Datum: the turning axis at the carriage's milled seats, 2 mm below its top face; X forward, Z up; mm.

- Job: carries a robot arm's first reducer and lets its cables in.
- Carriage: eight M20 threads at (±218, ±240) and (±256, ±205); 16 mm dowels at (160, ±248).
- Reducer: output face 310 across at Z 199; twelve M16 on a 250 circle, one 10 mm dowel.
- Cable tube, 90 outside, upright on the axis.
- Connector plate, 546 × 241, upright at X −440, with M6 screws. Cables pass a sealed entry frame with a 152 × 46 opening.
- Stop lever: pivots at (−380, 0, 263) and swings 25° each way onto pads at (−304, ±77, 276).
- Zero pin: 8 mm, upright at (−250, 138), from the arm's turning head into a hole at Z 292.
- Earth lead: M6 screw at (−160, −245), on the plate.
- Loads: 24 kN m of tilt, 7,825 N m of torque.
- IP54 behind the connector plate. 200 a year.

The shape joins a drum, a cable box and two stop blocks, so I cast it in ductile iron. Sand moulds suit 200 a year, with one core for the drum and one for the box.

The plate is 600 × 550 and 35 thick at its feet. Its wide bolt pattern keeps the tilt's pull on the worst M20 to about 18.5 kN. Only four corner feet are milled; the middle stands back 10 mm, so the base can't rock on it.

The tilt passes from the reducer through the roof to an 18 mm drum wall. The roof is 30 mm thick under the seat's edge, with a 12 mm haunch at the wall. I estimate 75 MPa there at the peak, still to be tested.

A 14 mm partition with the entry frame's window closes the box from the open drum, and a port in its floor drains it. The stop blocks grow out of the casting, with seats milled at 25° so that the lever meets its pads flat.

The model, in CadQuery:

```python
"""Base."""

import math
import cadquery as cq

WAYS = {"+Y": (0, 1, 0), "-Y": (0, -1, 0), "-X": (-1, 0, 0), "+Z": (0, 0, 1), "-Z": (0, 0, -1)}
PITCH = {5: 0.8, 6: 1, 16: 2}
CLEARANCE = {16: 17.5, 20: 22}
COUNTERBORE = {20: 36}
PATCH_CORNER = 10
STOCK = 3  # left on a casting's faces for machining
DRAFT = 1
LEAD_IN = 0.6
EDGE_BREAK = 0.5
REGISTER = 0.2  # play of a link's large spigot
CLOCKING_DOWEL = (10, 20)  # one beside each link's pilot
ZERO_PIN = 8  # a gauge pin passes through a reamed hole in both links when their axis stands at zero

REDUCER_FACE = (310, 63)  # across, at
OUTPUT_RING = (12, 250, 16)  # count, circle, thread

PLATE, PLATE_RELIEF = (600, 550, 35), (210, 10)
DRUM_R, DRUM_WALL, DRUM_TOP, DRUM_ROOF = 250, 17, 205, 172
ROOF_UNDER, ROOF_HAUNCH = DRUM_ROOF - STOCK, 12  # the roof carries the arm's tilting moment at its full thickness from the reducer's seat to the wall
BOX_REAR, BOX_FRONT, BOX_TOP, BOX_WALL = -440, -290, 255, 18
TUNNEL_WIDTH, FRONT_BOSS, STOP_BLOCK = 300, (285, 110, 190), (86, 70, 292)
TUNNEL_FLOOR, TUNNEL_CEILING = 40, 180
FRONT_BOSS_WALL = 20  # the boss is cored out from the drum
STOP_BLOCK_AT, J1_ZERO_AT = (-305, 92), (-250, 138)
LEVER = (179, 35, 25)
LEVER_AT = (-380, 0, BOX_TOP + 8)
LEVER_BOSS = 56
LEVER_SWING = 25
LEVER_BUFFER, LEVER_BUFFER_REACH = (30, 70, 20), 101
J1_Z = 262  # where the head seats on the reducer
J1_FACE = J1_Z - REDUCER_FACE[1]
TUBE_D = 90
BASE_BOLTS = [(a * x, b * y, PLATE[2]) for x, y in ((218, 240), (256, 205)) for a in (-1, 1) for b in (-1, 1)]
ENTRY_AT = (-262, 32, 112)
ENTRY_WINDOW = (152, 46)
PARTITION = 14
PANEL_Z = (PLATE_RELIEF[1] + BOX_TOP) / 2
PANEL_SCREWS = [(a * y, b * 112) for y in (53, 158, 264) for a in (-1, 1) for b in (-1, 1)] + [(a * 264, 0) for a in (-1, 1)]
BASE_DOWEL = (16, 50)


def slab(plane, size, z0, z1, corner, at=(0, 0), taper=0):
    outline = cq.Sketch().rect(*size).vertices().fillet(corner)
    return cq.Workplane(plane).workplane(offset=z0).center(*at).placeSketch(outline).extrude(z1 - z0, taper=taper)


def spun(points):
    """Revolves (radius, height) points about Z."""
    return cq.Workplane("XZ").polyline(points).close().revolve(360, (0, 0, 0), (0, 1, 0))


def drill(way, spots, d, depth, thread=0, pitch=0, sink=(), broken=False):
    """Like holes that enter at spots, on a face that looks along way. A mouth that a hand meets has its edge broken."""
    core_d = round(d - pitch + 0.001, 1)
    points = [(0, 1), (0, -depth - 0.3 * core_d), (core_d / 2, -depth)]
    if thread:
        points += [(core_d / 2, -thread), (d / 2, -thread)]
    if sink:
        points += [(d / 2, -sink[1]), (sink[0] / 2, -sink[1])]
    if broken:
        points += [(points[-1][0], -EDGE_BREAK), (points[-1][0] + 2 * EDGE_BREAK, EDGE_BREAK)]
    tool = spun([*points, (points[-1][0], 1)]).val()
    x_dir = (0, 1, 0) if WAYS[way][0] else (1, 0, 0)
    places = [cq.Location(cq.Plane(spot, x_dir, WAYS[way])) for spot in spots]
    return cq.Workplane(obj=cq.Compound.makeCompound([tool.moved(place) for place in places]))


def tapped(way, spots, size, thread):
    return drill(way, spots, size, thread + math.ceil(2.5 * PITCH[size]), thread, PITCH[size])


under = PLATE_RELIEF[1]

# Plate and feet
base = slab("XY", PLATE[:2], under, PLATE[2], 12, taper=DRAFT)
foot_size = [(size - PLATE_RELIEF[0]) / 2 - 2 for size in PLATE[:2]]
foot_x, foot_y = [(size + PLATE_RELIEF[0]) / 4 for size in PLATE[:2]]
for a in (-1, 1):
    for b in (-1, 1):
        base = base.union(slab("XY", foot_size, under, 0, 12, (a * foot_x, b * foot_y), taper=DRAFT))

# Drum, front boss and tunnel
base = base.union(
    spun([
        (0, 20),
        (DRUM_R + 6, 20),
        (DRUM_R + 6, PLATE[2]),
        (DRUM_R, PLATE[2] + 8),
        (DRUM_R - 4, DRUM_TOP - 6),
        (DRUM_R - 10, DRUM_TOP),
        (0, DRUM_TOP),
    ])
)
base = base.union(slab("XY", (120, FRONT_BOSS[1]), 20, FRONT_BOSS[2], 20, (FRONT_BOSS[0] - 58, 0), taper=DRAFT))
base = base.union(slab("XY", (200, TUNNEL_WIDTH), 20, DRUM_TOP - 5, 14, (BOX_FRONT + 70, 0), taper=DRAFT))

# Box, drafted on all sides but the rear
box = (
    cq.Workplane("XY", origin=(BOX_REAR, 0, under))
    .rect(2 * (BOX_FRONT - BOX_REAR), PLATE[1] + 8)
    .extrude(BOX_TOP - under, taper=DRAFT)
    .intersect(cq.Workplane("XY", origin=(BOX_REAR, 0, 0)).box(200, 600, 300, centered=(False, True, False)))
    .edges("not(<X or <Z)")
    .fillet(8)
)
base = base.union(box)

# Stop blocks, lever boss and the block for the zero pin
for side in (-1, 1):
    base = base.union(
        slab("XY", STOP_BLOCK[:2], DRUM_TOP - 20, STOP_BLOCK[2], 10, (STOP_BLOCK_AT[0], side * STOP_BLOCK_AT[1]), taper=3)
    )
lever_boss = (
    cq.Workplane("XY", origin=(LEVER_AT[0], LEVER_AT[1], LEVER_AT[2] - 12))
    .circle(LEVER_BOSS / 2)
    .extrude(12)
    .faces(">Z")
    .edges()
    .chamfer(EDGE_BREAK)
)
base = base.union(lever_boss)
zero_outline = (
    cq.Sketch()
    .polygon([(-54, -34), (-6, -34), (18, -2), (18, 16), (-54, 16), (-54, -34)])
    .vertices()
    .fillet(10)
)
base = base.union(
    cq.Workplane("XY", origin=(*J1_ZERO_AT, 20)).placeSketch(zero_outline).extrude(STOP_BLOCK[2] - 20, taper=DRAFT)
)

# Inside of the drum, the tube's bore and the reducer's seat
inside = DRUM_R - DRUM_WALL
seat_r = (REDUCER_FACE[0] + REGISTER) / 2
base = base.cut(
    spun([
        (0, -10),
        (inside, -10),
        (inside - 4, ROOF_UNDER - ROOF_HAUNCH),
        (inside - 4 - ROOF_HAUNCH, ROOF_UNDER),
        (145, ROOF_UNDER),
        (145, DRUM_ROOF),
        (TUBE_D / 2, DRUM_ROOF),
        (TUBE_D / 2, J1_FACE - 3 - LEAD_IN),
        (TUBE_D / 2 + LEAD_IN, J1_FACE - 3),
        (100, J1_FACE - 3),
        (100, J1_FACE),
        (seat_r, J1_FACE),
        (seat_r, DRUM_TOP - LEAD_IN),
        (seat_r + LEAD_IN, DRUM_TOP),
        (seat_r + LEAD_IN, DRUM_TOP + 1),
        (0, DRUM_TOP + 1),
    ])
)
base = base.cut(
    slab(
        "XY",
        (120, FRONT_BOSS[1] - 2 * FRONT_BOSS_WALL),
        -10,
        ROOF_UNDER,
        12,
        (FRONT_BOSS[0] - FRONT_BOSS_WALL - 58, 0),
        taper=DRAFT,
    )
)

# Inside of the box and the tunnel, with the entry's window in the partition
base = base.cut(
    slab(
        "YZ",
        (PLATE[1] - 2 * BOX_WALL - 4, BOX_TOP - under - 2 * BOX_WALL),
        BOX_REAR - 1,
        BOX_FRONT - 14,
        14,
        (0, PANEL_Z),
    )
)
for x0, x1, top in ((BOX_REAR, ENTRY_AT[0], TUNNEL_CEILING), (ENTRY_AT[0] + PARTITION, -150, ROOF_UNDER)):
    base = base.cut(slab("YZ", (TUNNEL_WIDTH - 40, top - TUNNEL_FLOOR), x0, x1, 14, (0, (top + TUNNEL_FLOOR) / 2)))
base = base.cut(slab("YZ", ENTRY_WINDOW, ENTRY_AT[0], ENTRY_AT[0] + PARTITION, 10, ENTRY_AT[1:]))

# Seats and taps of the lever's buffers, square to the lever at the ends of its swing
lever_axis = (LEVER_AT[0], 0, 0), (LEVER_AT[0], 0, 1)
buffer_x = LEVER_AT[0] + LEVER_BUFFER_REACH
for side, way in ((-1, "+Y"), (1, "-Y")):
    seat = slab("XY", (120, 40), BOX_TOP + 3, STOP_BLOCK[2] + 3, PATCH_CORNER, (buffer_x, side * LEVER[1] / 2))
    base = base.cut(seat.rotate(*lever_axis, side * LEVER_SWING))
    spots = [
        (buffer_x + x, side * (LEVER[1] / 2 + LEVER_BUFFER[2]), LEVER_AT[2] + LEVER[2] / 2)
        for x in (-16, 16)
    ]
    base = base.cut(tapped(way, spots, 6, 15).rotate(*lever_axis, side * LEVER_SWING))

# Holes
count, circle, size = OUTPUT_RING
output_angles = [math.radians((k + 0.5) * 360 / count) for k in range(count)]
output_spots = [(circle / 2 * math.cos(t), circle / 2 * math.sin(t), J1_FACE) for t in output_angles]
holes = [
    # base bolts
    drill("+Z", BASE_BOLTS, CLEARANCE[20], PLATE[2] + 1, sink=(COUNTERBORE[20], 2)),
    # reducer's output ring and its clocking dowel
    drill("+Z", output_spots, CLEARANCE[size], J1_FACE - DRUM_ROOF + 1),
    drill("+Z", [(-circle / 2, 0, J1_FACE)], CLOCKING_DOWEL[0], CLOCKING_DOWEL[1] / 2 + 1),
    # tooling holes
    drill(
        "+Z",
        [(a * 88, b * 260, PLATE[2]) for a in (-1, 1) for b in (-1, 1)],
        8,
        PLATE[2] - PLATE_RELIEF[1] + 1,
        broken=True,
    ),
    # rear panel
    tapped("-X", [(BOX_REAR, y, PANEL_Z + z) for y, z in PANEL_SCREWS], 6, 14),
    # lever
    tapped("+Z", [LEVER_AT], 16, LEVER_AT[2] - BOX_TOP + BOX_WALL + 4),
    # earth
    tapped("+Z", [(-160, -245, PLATE[2])], 6, 13),
    # base dowels
    drill("+Z", [(160, s * 248, PLATE[2]) for s in (-1, 1)], BASE_DOWEL[0], PLATE[2] + 4),
    # zero pin
    drill("+Z", [(*J1_ZERO_AT, STOP_BLOCK[2])], ZERO_PIN, 20, broken=True),
    # box top
    tapped("+Z", [(x, -215, BOX_TOP) for x in (-400, -340)], 6, 10),
    # entry
    tapped(
        "-X",
        [(ENTRY_AT[0], ENTRY_AT[1] + a * 83, ENTRY_AT[2] + b * 27) for a in (-1, 1) for b in (-1, 1)],
        5,
        9,
    ),
    # drain port M10 x 1, through the box's wall
    drill("-Z", [(-370, -60, PLATE_RELIEF[1])], 10, BOX_WALL + 5, BOX_WALL + 2, 1),
]
for tools in holes:
    base = base.cut(tools)

result = base
```
